Here's the filter carrier for a pool robot: it lies over the debris tray, holds a woven mesh 0.3 mm thick, and lifts out for rinsing. Water flows up through it at 60 L/min, so it wants to rise.

Datum: centre of the tray, heights from the pool floor. It rests on a ledge at z 65, 2.4 mm wide. The wall round the ledge stands at about x ±221 at the ends, y ±98 beside the wheels (x 66 to 192) and y ±128 at the middle of the sides (x within 35); between the middle and the wheels it reaches out to y ±155. A small shaft rises through each end; with its walls it stands from x ±209.6 out to the end wall, y within 10.3.

The cover's ribs press down at z 67 all round. Its underside is at z 136.5 over x ±80, y 0. The pump inlet hangs down to z 127 within 50 mm of the centre. We want at least 2 L of dirt room above z 65 and as much mesh as possible. 40,000 a year.

A flat screen would give no room above the ledge, so the mesh becomes a dome: 372 x 174 mm at the foot, with its crown at z 122, 5 mm under the pump inlet. It holds about 356 x 158 x 46 mm = 2.6 L and carries roughly 0.08 m² of open mesh.

The frame is PP, moulded straight onto the preformed mesh, which saves glue and a clamping ring. Its walls lean 12° and its upper edge is well rounded, so the mesh lies smoothly on the mould's core. Five cross ribs, one long rib and a ring of 92 mm, all 6 mm wide at the crown and 2 thick, support it. With their draft the ribs widen to nearly 8 mm at the foot.

The flange is 2 mm thick, so its top lies at z 67 under the cover's ribs, and it follows the tray's wall with 0.6 mm of play. Two posts at x ±80 reach up to the cover and keep the crown from lifting. There is no gasket; the flange seals only by lying flat.

CAD program (FreeCAD, mm):

```python
"""Filter frame."""

import math
import FreeCAD as App
import Part
from FreeCAD import Vector


def tan(degrees):
    return math.tan(math.radians(degrees))


def polar(radius, degrees):
    return radius * math.cos(math.radians(degrees)), radius * math.sin(math.radians(degrees))


def both(half):
    """Completes an outline that is symmetric about its second axis."""
    return [*half, *((-u, *rest) for u, *rest in reversed(half) if u)]


def paired(half):
    """Completes an outline that is symmetric about its first axis."""
    return [*half, *((u, -v, *rest) for u, v, *rest in reversed(half) if v)]


def oblong(u0, u1, v0, v1, radius=0):
    return [(u0, v0, radius), (u1, v0, radius), (u1, v1, radius), (u0, v1, radius)]


WALL = 2.5
DRAFT = 1
SIDES = (1, -1)
HALF_LENGTH, HALF_WIDTH = 224, 157.5
FLANK_START, FLANK_END = (53, HALF_WIDTH), (211, 97.5)
PLAN_QUARTER = [(HALF_LENGTH, 52, 90), (*FLANK_END, 20), (*FLANK_START, 45)]
PLAN = paired(both(PLAN_QUARTER))
DECK_Z, DECK_R = 146, 490
RECESS_HALF, RECESS_Y = 32.5, 130.5
EYE = paired([(212, 8.5, 1), (219, 5, 1)])
WELL_X, WELL_Z, WELL_R, WELL_Y, WELL_ROUND, WELL_LEAN, WELL_EDGE_R = 129, 50, 63, 100, 18, 1.5, 4
LEDGE_Z = 65
FLANGE_PLAY = 0.6
RIM_T = 2
DOME, DOME_Z, DOME_R, DOME_DRAFT, DOME_ROUND = oblong(-186, 186, -87, 87, 30), 122, 640, 12, 17
FLANGE_T = 2
FRAME_T = 2
DOME_RIBS, DOME_RIB_W, DOME_RING_R, DOME_BAND_Z, DOME_POST_X = (-150, -80, 0, 80, 150), 6, 46, 73, 80
DOME_RIBS, DOME_RIB_W, DOME_RING_R, DOME_BAND_Z, DOME_POST_X = (-150, -80, 0, 80, 150), 6, 46, 73, 80


def outline(corners, inset=0, z=0):
    """The wire of an outline with rounded corners at height z, drawn in by inset."""
    points = [Vector(c[0], c[1], z) for c in corners]
    sense = math.copysign(1, sum(a.cross(b).z for a, b in zip(points, points[1:] + points[:1])))
    bends = []
    for corner, before, here, after in zip(corners, points[-1:] + points[:-1], points, points[1:] + points[:1]):
        come, go = (here - before).normalize(), (after - here).normalize()
        half_turn = math.atan2(come.cross(go).z, come.dot(go)) / 2
        left = Vector(-come.y - go.y, come.x + go.x, 0).normalize()
        tip = here + left * (sense * inset / math.cos(half_turn))
        radius = max(corner[2] - math.copysign(1, half_turn) * sense * inset, 0.3) if corner[2:] and corner[2] else 0
        reach, bulge = radius * abs(math.tan(half_turn)), math.copysign(radius / math.cos(half_turn) - radius, half_turn)
        bends.append((radius, tip - come * reach, tip + left * bulge, tip + go * reach))
    edges = []
    for (radius, start, middle, end), following in zip(bends, bends[1:] + bends[:1]):
        if radius:
            edges.append(Part.Arc(start, middle, end).toShape())
        edges.append(Part.LineSegment(end, following[1]).toShape())
    return Part.Wire(edges)


def pad(corners, start, end, draft, inset=0):
    """Raises an outline from start to end, narrowing by draft on the way."""
    first = outline(corners, inset, start)
    last = outline(corners, inset + abs(end - start) * tan(draft), end)
    return Part.makeLoft([first, last], True, True)


def ends(shape):
    return [shape, shape.rotated(Vector(0, 0, 0), Vector(0, 0, 1), 180)]


def flanks(shape):
    return [shape, shape.mirror(Vector(0, 0, 0), Vector(0, 1, 0))]


def quarters(shape):
    return [copy for flank in flanks(shape) for copy in ends(flank)]


def deck_z(x, below=0):
    return DECK_Z - DECK_R + math.sqrt((DECK_R - below) ** 2 - x * x)


def wheel_well(grow):
    """The tray's wheel well at +x +y, drawn larger by grow. Its back wall leans."""
    c, s = polar(1, -WELL_LEAN)
    lean = App.Rotation(Vector(-1, 0, 0), Vector(0, -s, c), Vector(0, c, s), "ZXY")
    back = App.Placement(Vector(WELL_X, WELL_Y - grow, WELL_Z), lean)
    well = pad(both([(WELL_R + 3, -80), (WELL_R - 1.5, WELL_R - 1, WELL_R - 5)]), 0, 75, -WELL_LEAN - DRAFT, -grow)
    well = well.transformed(back.toMatrix())
    back_wall = min(well.Faces, key=lambda f: f.CenterOfMass.y)
    return well.makeFillet(WELL_ROUND + grow, [e for e in back_wall.Edges if e.CenterOfMass.z > -20])


def eye_shaft(grow):
    """The small shaft that rises through the tray's end at +x, drawn larger by grow."""
    return pad(EYE, 130, 50, -DRAFT, 0.75 - grow)


def tub(inset):
    """The slice of the tray around the filter's flange, drawn in by inset."""
    low, high = LEDGE_Z - 5, LEDGE_Z + 7
    recess = pad(oblong(-RECESS_HALF, RECESS_HALF, RECESS_Y, 190, 2), 130, 0, -DRAFT, 1 - inset)
    eye = eye_shaft(inset)
    plan = pad(PLAN, high, low, DRAFT, inset - 0.5 + (125 - high) * tan(DRAFT))
    wells = quarters(wheel_well(inset))
    body = plan.cut(wells)

    # upright edges where the wells break through the outer wall
    skins = [Part.makeCompound(plan.Shells), Part.makeCompound([shell for well in wells for shell in well.Shells])]
    mouths = []
    for e in body.Edges:
        if e.BoundBox.ZLength > 1:
            middle = Part.Vertex(e.valueAt((e.FirstParameter + e.LastParameter) / 2))
            if all(middle.distToShape(skin)[0] < 0.01 for skin in skins):
                mouths.append(e)
    body = body.makeFillet(WELL_EDGE_R - inset, mouths)
    return body.cut([*ends(recess), *ends(eye)])


def dome(inset):
    body = pad(DOME, LEDGE_Z - 1 - inset, DOME_Z + 3, DOME_DRAFT, inset * (1 - tan(DOME_DRAFT)))
    drum = Part.makeCylinder(DOME_R - inset, 400, Vector(0, -200, DOME_Z - DOME_R), Vector(0, 1, 0))
    body = body.common(drum)
    top = max(body.Faces, key=lambda f: f.CenterOfMass.z)
    return body.makeFillet(DOME_ROUND - inset, top.Edges)


def filter_cage():
    """The filter's frame before it is hollowed: flange, band, ribs and the two posts that the cover holds down."""
    bars = []
    for x in DOME_RIBS:
        bars.append(pad(oblong(x - DOME_RIB_W / 2, x + DOME_RIB_W / 2, -100, 100), DOME_Z + 1, LEDGE_Z, -DRAFT))
    bars.append(pad(oblong(-200, 200, -DOME_RIB_W / 2, DOME_RIB_W / 2), DOME_Z + 1, LEDGE_Z, -DRAFT))
    ring = Part.makeCylinder(DOME_RING_R, DOME_Z + 1 - LEDGE_Z, Vector(0, 0, LEDGE_Z))
    bore = Part.makeCylinder(DOME_RING_R - DOME_RIB_W, DOME_Z + 1 - DOME_BAND_Z, Vector(0, 0, DOME_BAND_Z + 1))
    band = Part.makeBox(400, 200, DOME_BAND_Z - LEDGE_Z, Vector(-200, -100, LEDGE_Z))
    ribs = ring.multiFuse(bars).cut(bore).fuse(band).removeSplitter().common(dome(0))

    flange = Part.makeBox(480, 340, FLANGE_T, Vector(-240, -170, LEDGE_Z))
    flange = flange.common(tub(RIM_T + FLANGE_PLAY))
    posts = []
    for side in SIDES:
        start = DOME_Z - 6
        height = deck_z(DOME_POST_X + 2.1, WALL) - 0.05 - start
        posts.append(Part.makeCone(2.3, 2.3 - height * tan(DRAFT), height, Vector(side * DOME_POST_X, 0, start)))
    return flange.multiFuse([ribs, *posts]).removeSplitter()


def make_filter_frame():
    return filter_cage().cut(dome(FRAME_T)).removeSplitter()


result = make_filter_frame()
Part.show(result)
```
